Where an SFP+ cage passes through a switch's front panel, the gap around it leaks radio noise. This part closes the gap electrically. Distances run back from the cage's mouth.

- Cage: nickel silver, 14.5 x 9.45 mm outside, corner radius 0.5 mm. The part stays fixed to it for life.
- Panel: cut-out 15.45 x 10.4 mm, rear face 3.5 mm back. The cage enters from behind and may sit 0.125 mm off centre.
- Contact is needed on all four sides, with light pressure.
- A latch tongue, 5.0 mm wide between 0.5 mm slots, lies in the middle of the cage's underside, from the mouth to 7.5 mm back. Its front swings down by 1.35 mm and must stay free to do so.
- Service: -40 to +85 °C.
- Quantity: 500,000 a year.

Only 0.475 mm is free on each side, so the spring has to be very thin. I use 0.05 mm spring-hard phosphor bronze, stamped and wrapped in a progressive die, then nickel plated. I estimate 640 MPa in the fingers with the cage fully off centre, against a proof stress of 700. Thicker foil would raise that in proportion.

A flat band, 1.35 mm wide, gives room for laser spot welds. Behind it, four skirts ramp outward. At the panel's rear face they stand 0.70 mm off the cage, so a centred panel presses them in by about 0.22 mm. Slits make five fingers on top and three on each other side. Their free ends stay tied, so none snags.

Under the latch the metal is cut away 7.2 mm wide and 2.8 mm back. At full stroke the tongue presses the skirt's edge aside, by an estimated 0.16 mm. A 0.15 mm gap in the band lets it spring open over the mouth.

The model, in CadQuery:

```python
"""EMI spring collar."""

import math

import cadquery as cq

T, BEND_R = 0.25, 0.25
BAY_W = 14.0
BAY_H = 8.95
BOARD, STANDOFF = 3.0, 0.3  # top of the host board, and the floor's height above it
SIDE, BOTTOM = BAY_W / 2 + T, BOARD + STANDOFF
TOP = BOTTOM + BAY_H + 2 * T
MIDDLE = (BOTTOM + TOP) / 2
CORNER = BEND_R + T
FOIL = 0.05
FOIL_R, CREST_R, BAND_Y, BUTT_GAP = 0.4, 2.5, (0.25, 1.6), 0.15
BOW = ((1.7, 0), (4.3, 0.93))
SKIRT_END, END_RISE = 5.7, 0.6
BOTTOM_END_RISE = 0.85
SKIRT_W, SIDE_SKIRT_W = 13.0, 8.0
SLIT_W, SLIT_Y = 0.35, (1.9, 4.8)  # the slits begin behind the root's bend
TOP_SLIT_PITCH, SIDE_SLIT_PITCH, BOTTOM_SLIT_PITCH = 2.85, 2.65, 10.2
BAND_GAP_W, BAND_GAP_Y = 7.2, 2.8  # as deep as the bezel's edge still rides over, to give the latch room


def about(middle, width):
    return middle - width / 2, middle + width / 2


def box(x, y, z):
    """A box, given by two values on each axis."""
    middle = (sum(x) / 2, sum(y) / 2, sum(z) / 2)
    return cq.Workplane(origin=middle).box(*(abs(b - a) for a, b in (x, y, z)))


def beside(point, angle, distance):
    """The point at a distance to the left of a direction."""
    return point[0] - distance * math.sin(angle), point[1] + distance * math.cos(angle)


def strip(plane, corners, width, radii, thickness):
    """A bent strip, from the corners of its middle line and one inside radius for each bend."""
    half = thickness / 2
    angles = [math.atan2(q[1] - p[1], q[0] - p[0]) for p, q in zip(corners, corners[1:])]
    bends = []
    for corner, a, b, inside in zip(corners[1:], angles, angles[1:], radii):
        r = math.copysign(inside + half, b - a)  # positive for a bend to the left
        centre = beside(corner, (a + b) / 2, r / math.cos((b - a) / 2))
        bends.append((centre, r, a, b))

    section = cq.Workplane(plane).moveTo(*beside(corners[0], angles[0], -half))
    for centre, r, a, b in bends:
        section = section.lineTo(*beside(centre, a, -r - half)).threePointArc(
            beside(centre, (a + b) / 2, -r - half), beside(centre, b, -r - half)
        )
    section = section.lineTo(*beside(corners[-1], angles[-1], -half))
    section = section.lineTo(*beside(corners[-1], angles[-1], half))
    for centre, r, a, b in reversed(bends):
        section = section.lineTo(*beside(centre, b, half - r)).threePointArc(
            beside(centre, (a + b) / 2, half - r), beside(centre, a, half - r)
        )
    section = section.lineTo(*beside(corners[0], angles[0], half)).close()
    return section.extrude(width / 2, both=True)


def rounded_block(width, height, radius):
    """A block as deep as the band, with rounded corners."""
    return (
        cq.Workplane("XZ", origin=(0, BAND_Y[0], MIDDLE))
        .rect(width, height)
        .extrude(BAND_Y[0] - BAND_Y[1])
        .edges("|Y")
        .fillet(radius)
    )


# Band
collar = rounded_block(2 * (SIDE + FOIL), TOP - BOTTOM + 2 * FOIL, CORNER + FOIL).cut(
    rounded_block(2 * SIDE, TOP - BOTTOM, CORNER)
)

# Four bowed skirts, slit into fingers that are tied at their free end
for place, outward, width, slits, pitch, end_rise in (
    ((0, 0, TOP), (0, 0, 1), SKIRT_W, 4, TOP_SLIT_PITCH, END_RISE),
    ((0, 0, BOTTOM), (0, 0, -1), SKIRT_W, 2, BOTTOM_SLIT_PITCH, BOTTOM_END_RISE),
    ((SIDE, 0, MIDDLE), (1, 0, 0), SIDE_SKIRT_W, 2, SIDE_SLIT_PITCH, END_RISE),
    ((-SIDE, 0, MIDDLE), (-1, 0, 0), SIDE_SKIRT_W, 2, SIDE_SLIT_PITCH, END_RISE),
):
    wall = cq.Plane(origin=place, xDir=(0, 1, 0), normal=outward)
    profile = cq.Plane(origin=place, xDir=(0, 1, 0), normal=wall.yDir * -1)
    bow = [(y, rise + FOIL / 2) for y, rise in ((BAND_Y[1], 0), *BOW, (SKIRT_END, end_rise))]
    skirt = strip(profile, bow, width, (FOIL_R, CREST_R), FOIL)
    slots = (
        cq.Workplane(wall)
        .center(sum(SLIT_Y) / 2, 0)
        .rarray(1, pitch, 1, slits)
        .slot2D(SLIT_Y[1] - SLIT_Y[0], SLIT_W)
        .extrude(2 * BOW[1][1])
    )
    collar = collar.union(skirt.cut(slots))

# The band is open under the latch
collar = collar.cut(box(about(0, BAND_GAP_W), (0, BAND_GAP_Y), (0, BOTTOM)))
# Its ends stay apart at the lower left corner, and spring open to pass over the mouth
collar = collar.cut(box((-SKIRT_W / 2, -SKIRT_W / 2 - BUTT_GAP), BAND_Y, (0, BOTTOM)))

result = collar
```
